A cooled chamber for two detector units, 800 a year, needs a lining that spreads the cold of one 40 mm block and carries the units, about 1 kg each. Heights count from the housing's floor, x from its middle and depth from its front: the foam recess round it is at least 346 mm wide, from height 179 to 378 and 193 mm deep; the block bears at depth 190, height 328, with clamp screws at (27, 15) and (−27, −15) from its centre, and two studs end there at x = ±155, height 359. Units are screwed on at x = ±9 and ±151, height 242, a thermistor at x = 60 and a 20 mm grommet at x = −60, both at height 300, and a leak tray at x = 0, depth 52, and x = ±100, depth 116; its 9 mm drain goes down at x = 0, depth 28, two tubes come up through the floor at x = ±3, depth 9, and tubes leave both sides at height 297, depth 30.

Cold arrives on 40 × 40 mm and has to reach walls 340 mm apart, so conduction settles the material. Aluminium 5052 carries heat nearly three times as well as steel of the same gauge; 1.5 mm is also stiff enough for the units.

One laser-cut blank is bent into a back of 340 × 193 mm with a floor and two sides, each reaching 186 mm forward. The top stays open under the foam. The recess keeps at least 3 mm round it, so the metal doesn't rub on the foam.

Openings for drain and tubes are notches from the front edge, 32 mm deep: 20 mm wide in the floor and 10 mm high in the sides. Tubes that already have their fittings on can be laid in from the front.

Eight M3 clinch nuts hold units, thermistor and tray. All sit on the outer faces, so their screws are driven from inside the chamber.

The model, in CadQuery:

```python
"""Upper liner."""

import cadquery as cq

CLEAR = {3: 3.4, 4: 4.5, 5: 5.5}
SHEET, RELIEF = 1.5, 1.5
CLINCH_HOLE = {3: 4.2, 5: 6.4}
GROMMET_HOLE = 20
LEAK_Y = 38
SIDE_SLOTS = [(30, 80), (30, 297)]
ZONE_W, ZONE_Y, ZONES_Z = 340, (4, 190), [(30, 138), (182, 375)]
FOAM_GROOVE = (10, 36)
PELTIERS_Z = (86, 328)
PELTIER_SCREWS = (27, 15)
ZONE_SENSORS = [(60, 66), (60, 300)]
LINER_SCREWS_X, LINER_SCREW_DOWN, ZONE_LEADS = 155, 16, [(-60, 50), (-60, 300)]
GUARDS_AT = [(-100, 116), (100, 116)]
ZONE_DRIP = (0, 14)  # the middle of the front edge
DETECTORS_X = 80
DETECTOR_Z = 198
DETECTOR = (120, 80, 88)
DETECTOR_FLANGE = 18

(low, high), (front, back) = ZONES_Z[1], ZONE_Y
gap = 2 * SHEET + RELIEF
depth = back - front


def block(w, d, h, z):
    """A block about x = 0, from the liner's front edge back and from z up."""
    return cq.Workplane("XY", origin=(0, front, z)).box(w, d, h, centered=(True, False, False))


# The back with its side flanges
sides = (
    block(ZONE_W, depth, high - low - gap, low + gap)
    .edges("|Z and >Y").fillet(2 * SHEET)
    .cut(
        block(ZONE_W - 2 * SHEET, depth - SHEET, high - low - gap, low + gap)
        .edges("|Z and >Y").fillet(SHEET)
    )
)

# The back with its floor, the corners relieved
floor = (
    block(ZONE_W - 2 * gap, depth, high - low, low)
    .edges("|X and >Y and <Z").fillet(2 * SHEET)
    .cut(
        block(ZONE_W - 2 * gap, depth - SHEET, high - low - SHEET, low + SHEET)
        .edges("|X and >Y and <Z").fillet(SHEET)
    )
)

sheet = sides.union(floor)


def holes(plane, origin, points, d):
    """Cutters for holes through a sheet."""
    return cq.Workplane(plane, origin=origin).pushPoints(points).circle(d / 2).extrude(2 * SHEET, both=True)


wall_at, floor_at = (0, back, 0), (0, 0, low)

# Screws and leads through the back
a, b = PELTIER_SCREWS
peltier_screws = [(s * a, PELTIERS_Z[1] + s * b) for s in (-1, 1)]
liner_screws = [(s * LINER_SCREWS_X, high - LINER_SCREW_DOWN) for s in (-1, 1)]
sheet = sheet.cut(holes("XZ", wall_at, peltier_screws + liner_screws, CLEAR[3]))
sheet = sheet.cut(holes("XZ", wall_at, [ZONE_LEADS[1]], GROMMET_HOLE))

# Slots from the front edges
slot_l = 2 * (FOAM_GROOVE[1] - front)
side_slots = (
    cq.Workplane("YZ")
    .center(front, SIDE_SLOTS[1][1])
    .rect(slot_l, FOAM_GROOVE[0])
    .extrude(ZONE_W, both=True)
    .edges("|X").fillet(3)
)
floor_slot = (  # for the tray's drain, and for tubing
    cq.Workplane("XY", origin=(0, front, low))
    .rect(2 * FOAM_GROOVE[0], slot_l)
    .extrude(2 * SHEET, both=True)
    .edges("|Z").fillet(3)
)
sheet = sheet.cut(side_slots).cut(floor_slot)

# Clinch nuts
detector_w = DETECTOR[0] + 2 * DETECTOR_FLANGE - 14
detector_screws = [
    (x + s * detector_w / 2, DETECTOR_Z + DETECTOR[2] / 2)
    for x in (-DETECTORS_X, DETECTORS_X)
    for s in (-1, 1)
]
drip_screws = [(ZONE_DRIP[0], ZONE_DRIP[1] + LEAK_Y), *GUARDS_AT]
sheet = sheet.cut(holes("XZ", wall_at, [ZONE_SENSORS[1], *detector_screws], CLINCH_HOLE[3]))
sheet = sheet.cut(holes("XY", floor_at, drip_screws, CLINCH_HOLE[3]))

result = sheet
```
